- Holds a cooling fan behind the outlet grille of a control box, so that the box's hood lifts off without it.
- Datum: the fan's axis, and the front face of the 2 mm steel rack that carries everything; y to the rear, z up; mm.
- Fan: 60 × 60 × 25, 60 g, four M4 threads 50 apart, air opening 57. Its rear face belongs at y = 71.5.
- The hood's inner face slopes from y = 83.7 at z = -32 to 79.3 at z = 32; a foam gasket, 12 thick when free, seals the gap.
- A circuit board with plugs covers the rack below z = -10.
- A 36 wide unit stands on the rack, its near side 36 from the fan's axis.
- The rack has two M3 clearance holes at x = ±12, z = 22.
- Warm, dry air. 200 a year.

The fan hangs well behind the rack, and the board below must stay reachable. So I reach over the top: one strip of 2 mm galvanised sheet, 64 mm wide, laser-cut and folded twice.

A short flange, from z = 14 to 37, lies on the rack above the board and takes two clinch nuts, so the screws go in from the rack's front. A shelf runs back 5 mm above the fan. The rear leg drops behind the fan, with a 54 mm air hole and four M4 holes. At 64 mm, the bracket clears the neighbouring unit by 4 mm.

The gasket goes on the rear leg, where 5.8 to 10.2 mm remain to the hood. Its 12 mm of foam is squeezed everywhere, so warm air cannot return into the box. The fan weighs only 60 g, so 2 mm sheet is stiff enough without ribs. The zinc coat saves painting.

The model, in FreeCAD:

```python
"""Fan bracket."""

import FreeCAD as App
import Part
from FreeCAD import Vector

BACK = Vector(0, 1, 0)
SIDES = (-1, 1)
CLEARANCE = {2: 2.4, 2.5: 2.9, 3: 3.4, 4: 4.5, 5: 5.5, 6: 6.6, 8: 9, 2.9: 3.4, 3.5: 4.1}


def span(width, middle=0):
    return (middle - width / 2, middle + width / 2)


RACK_T = 2
FAN = 60
FAN_HOLE = 54
FAN_BACK = 71.5
FAN_SCREWS = [Vector(x, FAN_BACK + RACK_T, z) for x in span(50) for z in span(50)]
FAN_BRACKET_SCREWS = [Vector(s * 12, 0, 22) for s in SIDES]


def rod(d, start, way, length):
    return Part.makeCylinder(d / 2, length, start, way)


def bend(sheet, corners, r):
    """Rounds the edges along x that pass through the corners (y, z)."""
    places = [Vector(0, y, z) for y, z in corners]
    edges = [e for e in sheet.Edges if any(e.CenterOfMass.distanceToPoint(p) < 0.001 for p in places)]
    return sheet.makeFillet(r, edges)


def make_fan_bracket():
    """Holds a fan behind the hood's grille, so that the hood lifts off without it; the origin is on the rack's face, on the fan's axis."""
    bottom, top, back = -FAN / 2 - 2, FAN / 2 + 7, FAN_BACK + RACK_T
    left, right = span(FAN + 4)
    outside = [(back, bottom), (back, top), (RACK_T, top), (RACK_T, 14)]
    inside = [(2 * RACK_T, 14), (2 * RACK_T, top - RACK_T), (FAN_BACK, top - RACK_T), (FAN_BACK, bottom)]
    points = [Vector(left, y, z) for y, z in outside + inside]
    section = Part.Face(Part.makePolygon(points + points[:1]))
    bracket = section.extrude(Vector(right - left, 0, 0))
    bracket = bend(bracket, inside[1:3], RACK_T)
    bracket = bend(bracket, outside[1:3], 2 * RACK_T)

    holes = [rod(FAN_HOLE, Vector(0, FAN_BACK, 0), BACK, RACK_T)]
    holes += [rod(4.2, at, BACK, 2 * RACK_T) for at in FAN_BRACKET_SCREWS]
    holes += [rod(CLEARANCE[4], at, -BACK, RACK_T + 0.3) for at in FAN_SCREWS]
    return bracket.cut(holes)


result = make_fan_bracket()
Part.show(result)
```
